- Inner skin of a hollow sliding door. It closes the door's back and holds its rollers.
- Datum: centre of its rear face; x and y in the face, y up, z toward the door's front.
- Outer skin: a tray 560 x 492 mm inside, its front sheet beginning at z = 17. Rivets of 3.2 mm come through its edges at z = 9: at y = 0 and ±210 on the sides, x = ±175 at top and bottom.
- Rollers: 36 mm in diameter, each on an M4 screw put in from behind at x = ±230, y = -235. They drop out downward and carry 25 N each.
- Handle screws at x = -234, y = ±48 are driven from behind; the openings are closed with 20 mm snap-in plugs.
- Water that gets in must run out at the bottom.
- 400 a year.

This skin is hidden in use and lightly loaded, so 0.8 mm 430 stainless is enough. It is laser cut and folded into a tray that nests in the outer one.

At 559.4 x 491.4 mm it has 0.3 mm of play all round, which the rivets pull shut. The flanges are 15 mm deep, which leaves 2 mm to the front sheet and puts the rivets well inside the metal. Their holes are 3.3 mm, a close fit, because here the rivet must grip.

The bottom flange runs only between x = ±211. Beyond that it is cut away, so the rollers can drop out and water can drain at both corners.

Holes of 4.5 mm take the M4 roller screws. Two 20 mm holes behind the handle let a screwdriver through and then hold the plugs.

The model, in CadQuery:

```python
"""Left door liner."""

import cadquery as cq

WIDTH = 1200
THIN = 0.8
T = 1
OVERHANG = 8
UPRIGHT = 38
BODY_X = WIDTH / 2 - OVERHANG
WALL_X = BODY_X - UPRIGHT
PLUG_HOLE = 20
RIVET_HOLE = 3.3
DOOR_W, DOOR_H, DOOR_T, BUFFER_H, TRAVEL = 562, 494, 18, 3, 460
LINER_FLANGE = 15
LINER_PLAY = 0.3
EDGE_RIVET_PITCH = 210
ROLLER_D = 36
ROLLER_PROUD = 6
ROLLER_X = TRAVEL / 2
ROLLER_NOTCH = ROLLER_D + 2  # a roller drops out through it once its screw is drawn
AXLE_SCREW_HOLE = 4.5
GLIDE_X = 175
DOOR_X = WALL_X - BUFFER_H - DOOR_W / 2
AXLE_Z = ROLLER_D / 2 - ROLLER_PROUD - DOOR_H / 2
HANDLE_X = 504
HANDLE_CENTRES = 96


def channel(width, legs, length, t):
    """A folded channel along Y, the outside of its web on z = 0."""
    outside = (
        cq.Workplane("XY")
        .box(width, length, legs, centered=(True, True, False))
        .edges("|Y and <Z")
        .fillet(2 * t)
    )
    inside = (
        cq.Workplane("XY", origin=(0, 0, t))
        .box(width - 2 * t, length, legs, centered=(True, True, False))
        .edges("|Y and <Z")
        .fillet(t)
    )
    return outside.cut(inside)


def pan(length, width, legs, t):
    """A pan with four flanges, the outside of its web on z = 0."""
    ends = channel(length, legs, width - 4 * t, t)
    sides = channel(width, legs, length - 4 * t, t).rotate((0, 0, 0), (0, 0, 1), 90)
    return ends.union(sides)


def rim_holes(z, d):
    """Cutters for the rivets in a door's four edges."""
    across = (
        cq.Workplane("YZ", origin=(0, 0, z))
        .rarray(EDGE_RIVET_PITCH, 1, 3, 1)
        .circle(d / 2)
        .extrude(DOOR_W / 2, both=True)
    )
    upright = (
        cq.Workplane("XZ", origin=(0, 0, z))
        .rarray(2 * GLIDE_X, 1, 2, 1)
        .circle(d / 2)
        .extrude(DOOR_H / 2, both=True)
    )
    return across.union(upright)


side = -1

w, h = DOOR_W - 2 * (T + LINER_PLAY), DOOR_H - 2 * (T + LINER_PLAY)

roller_notches = (
    cq.Workplane("XY", origin=(0, -h / 2, 0))
    .rarray(w, 1, 2, 1)
    .rect(w - 2 * ROLLER_X + ROLLER_NOTCH, 4 * THIN)
    .extrude(DOOR_T, both=True)
)
handle_holes = (
    cq.Workplane("XY", origin=(side * (HANDLE_X - DOOR_X), 0, 0))
    .rarray(1, HANDLE_CENTRES, 1, 2)
    .circle(PLUG_HOLE / 2)
    .extrude(DOOR_T, both=True)
)
axle_holes = (
    cq.Workplane("XY")
    .pushPoints([(-ROLLER_X, AXLE_Z), (ROLLER_X, AXLE_Z)])
    .circle(AXLE_SCREW_HOLE / 2)
    .extrude(DOOR_T, both=True)
)

liner = (
    pan(w, h, LINER_FLANGE, THIN)
    .cut(roller_notches)
    .cut(rim_holes(DOOR_T / 2, RIVET_HOLE))
    .cut(handle_holes)
    .cut(axle_holes)
)

result = liner
```
